One rib pattern has to serve five stations in each wing panel of the drone, ten per aircraft, 600 a year.

Coordinates are forward from the trailing edge, then up from the flat underside. The section is 297 mm long and 38 mm high, under a 0.8 mm skin. The main spar is a 22.2 mm tube at (200, 19). The rear spar is a 3 mm board on edge at 65, notched from below up to 8.5 high at every rib. Stringers 3 wide and 4 deep lie under the skin, on top at 119, 155, 185, 215, 245 and 271, below at 131, 181 and 239. A servo lead with a socket 4 x 10 in section passes at (92, 11.5). The ribs beside the aileron hold its 2 mm hinge wire at (54, 7.4).

A rib carries about 13 N of lift. All joints are bonded.

Six hundred flat parts with many notches suit the laser, and plywood bonds well to a wooden skin and spruce. The sheet is 3 mm thick.

The outline lies 0.85 mm inside the wing's surface: the skin plus 0.05 mm for glue. The same 0.05 mm surrounds the spar and the stringers. The spar's hole leaves 7 mm of wood above and below, so the rib stays in one piece there.

A slot from above, down to 8.5 mm, interlocks with the rear spar's notches, and the spar then sets each rib's place and angle. The rib stops 9 mm short of the trailing edge, where the section gets too thin.

Two large openings save weight and leave webs nearly 7 mm wide beside the spar. The lead's hole is 12 mm, to pass the socket, which is 10.8 mm across its corners. Only the hinge hole needs a true fit, so it is drilled to 2.1 mm. Every rib has it, which keeps to one pattern.

The model, in FreeCAD:

```python
"""Wing rib. x points forward from 169 mm ahead of the trailing edge, y up from the flat underside; the sheet's middle is z = 0."""

import math
import FreeCAD as App
import Part
from FreeCAD import Vector

GLUE = 0.05
WING_TE = -169
WING_FLAT = 240
WING_ARCS = [(330, 6), (55, 14), (10.8, 125), (42, 22), (265, 13), (325, 7), (1180, 6.6)]  # radius, angle: forward, round the nose and aft; the nose is as tight as plywood is rolled
WING_LAND, SKIN_T = 1, 0.8
RIB_T = 3
STRINGER, TOP_STRINGERS, LOW_STRINGERS = (3, 4), (102, 76, 46, 16, -14, -50), (70, 12, -38)  # they keep the skin from buckling
SPAR_AT = (31, 19)
SPAR_D = 22.225
WING_LEAD = (-77, 11.5)
AILERON_HINGE = (-115, 7.4)
REAR_SPAR = (-105.5, -102.5)
HALF_LAP = 8.5
WIRE_SEAT = 2.1
UP = Vector(0, 0, 1)


def outline(corners):
    """A face through corners (x, y, radius)."""
    ends = []
    for before, corner, after in zip([corners[-1], *corners], corners, [*corners[1:], corners[0]]):
        here, radius = Vector(*corner[:2], 0), corner[2]
        back = (Vector(*before[:2], 0) - here).normalize()
        on = (Vector(*after[:2], 0) - here).normalize()
        half = back.getAngle(on) / 2
        reach = radius / math.tan(half)
        middle = here + (back + on).normalize() * (radius / math.sin(half) - radius)
        ends.append((here + back * reach, middle, here + on * reach))
    edges = []
    for (start, middle, end), following in zip(ends, [*ends[1:], ends[0]]):
        edges.append(Part.Arc(start, middle, end).toShape())
        edges.append(Part.makeLine(end, following[0]))
    return Part.Face(Part.Wire(edges))


def wing_line(inset, rear):
    """The aerofoil in x and height, from rear underneath to rear on top."""
    start, way = Vector(WING_TE + WING_FLAT, inset, 0), Vector(1, 0, 0)
    edges = [Part.makeLine(Vector(rear, inset, 0), start)]
    for k, (radius, angle) in enumerate(WING_ARCS, 1):
        centre = start + UP.cross(way) * (radius - inset)
        middle, end = (centre + App.Rotation(UP, angle * part).multVec(start - centre) for part in (0.5, 1))
        edges.append(Part.Arc(start, middle, end).toShape())
        way = App.Rotation(UP, angle).multVec(way)
        start = end + way * (WING_LAND if k < len(WING_ARCS) else (rear - end.x) / way.x)
        edges.append(Part.makeLine(end, start))
    return edges


def stringer_seats(line):
    """Where the stringers meet the skin, in x and height."""
    seats = []
    for x in TOP_STRINGERS:
        upright = Part.makeLine(Vector(x, 20, 0), Vector(x, 50, 0))
        edge = min(line, key=lambda e: e.distToShape(upright)[0])
        at = edge.distToShape(upright)[1][0][0]
        along = edge.tangentAt(edge.Curve.parameter(at))
        seats.append(App.Placement(at, App.Rotation(UP, math.degrees(math.atan2(along.y, along.x)))))
    for x in LOW_STRINGERS:
        seats.append(App.Placement(Vector(x, SKIN_T + GLUE, 0), App.Rotation()))
    return seats


def disc(at, d):
    return Part.makeCylinder(d / 2, RIB_T, Vector(*at, 0))


rear = WING_TE + 9
line = wing_line(SKIN_T + GLUE, rear)
closing = Part.makeLine(line[-1].Vertexes[-1].Point, line[0].Vertexes[0].Point)
part = Part.Face(Part.Wire([*line, closing])).extrude(Vector(0, 0, RIB_T))

openings = [disc(WING_LEAD, 12), disc(AILERON_HINGE, WIRE_SEAT), disc(SPAR_AT, SPAR_D + 2 * GLUE)]

width, height = STRINGER[0] + 2 * GLUE, 2 * (STRINGER[1] + GLUE)
notch = Part.makeBox(width, height, RIB_T, Vector(-width / 2, -height / 2, 0))
openings += [notch.transformed(seat.toMatrix()) for seat in stringer_seats(line)]

openings.append(Part.makeBox(RIB_T + 2 * GLUE, 20, RIB_T, Vector(REAR_SPAR[0] - GLUE, HALF_LAP, 0)))

for corners in (
    [(49, 8, 5), (49, 30.5, 5), (80, 28.5, 40), (112, 21, 5), (112, 9.5, 5)],
    [(13, 8, 5), (13, 28.5, 5), (-62, 17.5, 4), (-62, 8, 4)],
):
    openings.append(outline(corners).extrude(Vector(0, 0, RIB_T)))

part = part.cut(openings)

result = part.translated(Vector(0, 0, -RIB_T / 2))
Part.show(result)
```
